Dust from a brake lining must be kept away from a sealed bearing, 15 mm bore and 32 mm outside, by a piece that turns with the shaft. It lies on the bearing's front face, our datum, and the shaft's 18 mm shoulder clamps it against the inner ring, which is 20.4 mm across; everything outside that ring stands still. Ahead is a fixed recess, 38 mm in diameter, with its floor 2 mm from the datum. In assembly the shaft comes last and unseen, with a 0.5 mm chamfer on its 15 mm step. Speed is up to 6,000 rpm, and 20,000 are used a year.

Only 2 mm are free, and the piece may touch nothing but the inner ring and the shoulder. A dished disc of 0.5 mm galvanised sheet fits: blanked, dished, then pierced, so the bore is true to the dish.

The middle is flat to 19.5 mm, wider than the 18 mm shoulder, so it is clamped squarely. From there it rises 0.7 mm by 24 mm diameter. The outer part then runs 0.7 mm clear of the bearing's still ring and 0.8 mm clear of the recess floor.

The outside is 37.2 mm, which leaves a ring gap of 0.4 mm for dust to cross. That diameter also helps assembly. Lying loose, the disc can be at most 0.4 mm off centre, and the shaft's 0.5 mm chamfer still finds its 15.1 mm bore.

CAD program (build123d, mm):

```python
"""Slinger."""

import math
from build123d import *

REAR_BEARING = (15, 32, 9, 20.4)  # 6002
SLINGER_D, SLINGER_T, SLINGER_FLAT_D, SLINGER_RIM_D, SLINGER_DISH = 37.2, 0.5, 19.5, 24, 0.7  # the fixed recess holds it for the shaft
SLINGER_BORE = REAR_BEARING[0] + 0.1


def chamfered(corners):
    """A lathe outline (diameter, z), in which a third figure chamfers that corner."""
    points = []
    for k, (d, z, *size) in enumerate(corners):
        if not size:
            points.append((d, z))
            continue
        for other in (corners[k - 1], corners[(k + 1) % len(corners)]):
            share = size[0] / math.hypot((other[0] - d) / 2, other[1] - z)
            points.append((d + (other[0] - d) * share, z + (other[1] - z) * share))
    return points


def half_section(corners):
    with BuildSketch(Plane.XZ) as section:
        with BuildLine():
            Polyline([(d / 2, z) for d, z in chamfered(corners)], close=True)
        make_face()
    return section.sketch


SLINGER_FACE = [(SLINGER_BORE, 0), (SLINGER_FLAT_D, 0), (SLINGER_RIM_D, SLINGER_DISH), (SLINGER_D, SLINGER_DISH)]

with BuildPart() as slinger:
    revolve(half_section([*SLINGER_FACE, *[(d, z + SLINGER_T) for d, z in SLINGER_FACE[::-1]]]), Axis.Z)

result = slinger.part
```
